Under a robot's base, a service opening must be closed to IP67. Measured from the robot's upright axis, the opening is a taut line round circles at (20, 0) radius 76, (-161, 0) radius 27 and (-160, ±50) radius 26 mm. Flat metal surrounds it out to 96 mm on both sides, at the bottom of a recess 8 mm deep. Nothing may stand out of that recess, since the base is bolted to a flat floor or ceiling. A 1 mm rubber seal, squeezed to 0.8 mm, lies in the joint. The inside may reach 0.02 MPa. The closure comes off when a motor is changed. 400 a year.

The 8 mm recess settles the thickness. Seal, plate and the 2.75 mm head of an M5 button screw add up to 0.8 + 4 + 2.75 = 7.55 mm with a 4 mm plate; a 5 mm one would stand out.

Four millimetres is strong enough. Across the 152 mm opening, 0.02 MPa bends a strip with free edges to 0.02 x 152² / 8 x 6 / 4² = 22 MPa, low for 5052-H32 aluminium.

The outline runs 14 mm outside the opening, which makes the plate 312 x 180 mm and leaves 6 mm to each side of the recess's flat. Nineteen 5.5 mm holes follow the edge, 45 mm apart along the straight sides, because a thin flat plate presses the rubber only near its screws. It is a plain laser-cut blank, painted, with no bends or threads.

The model, in CadQuery:

```python
"""Bottom plate."""

import math
import cadquery as cq

CLEARANCE = {3: 3.4, 4: 4.5, 5: 5.5, 6: 6.6, 8: 9, 10: 11, 12: 13.5, 16: 18}


def polar(r, angle, x=0, y=0):
    return x + r * math.cos(math.radians(angle)), y + r * math.sin(math.radians(angle))


def both_sides(*points):
    """The points, and their mirror images in the x axis."""
    return (*points, *((x, -y, *rest) for x, y, *rest in reversed(points) if y))


# z = 0 is the joint face, and z points out of the base, which is down on a robot that stands on the floor
SHAPE = ((20, 0, 90), (-160, 50, 40), (-161, 0, 41), (-160, -50, 40))  # circles (x, y, r) that its outline runs round, anticlockwise
HOLES = both_sides(*(polar(83, a, 20) for a in (0, 30, 60)), *((x, 83) for x in range(20, -161, -45)), (-188.5, 66.5), (-193.5, 22))
SCREW = 5
HEIGHT = 4


def corners(shape):
    """The arcs of an outline that runs round circles: centre, radius, and the directions in which each begins and ends."""
    turns = []
    for (x0, y0, r0), (x1, y1, r1) in zip(shape, (*shape[1:], shape[0])):
        turns.append(math.degrees(math.atan2(y1 - y0, x1 - x0) - math.acos((r0 - r1) / math.hypot(x1 - x0, y1 - y0))))
    arcs = []
    for k, (x, y, r) in enumerate(shape):
        start, sweep = turns[k - 1], (turns[k] - turns[k - 1]) % 360
        arcs.append((x, y, r, start, start + sweep))
    return arcs


def outline(shape):
    arcs = [[polar(r, a, x, y) for a in (start, (start + end) / 2, end)] for x, y, r, start, end in corners(shape)]
    first, *others = arcs
    wire = cq.Workplane("XY").moveTo(*first[0]).threePointArc(*first[1:])
    for start, middle, end in others:
        wire = wire.lineTo(*start).threePointArc(middle, end)
    return wire.close()


plate = (
    outline(SHAPE)
    .pushPoints(HOLES)
    .circle(CLEARANCE[SCREW] / 2)
    .extrude(HEIGHT)
)

result = plate
```
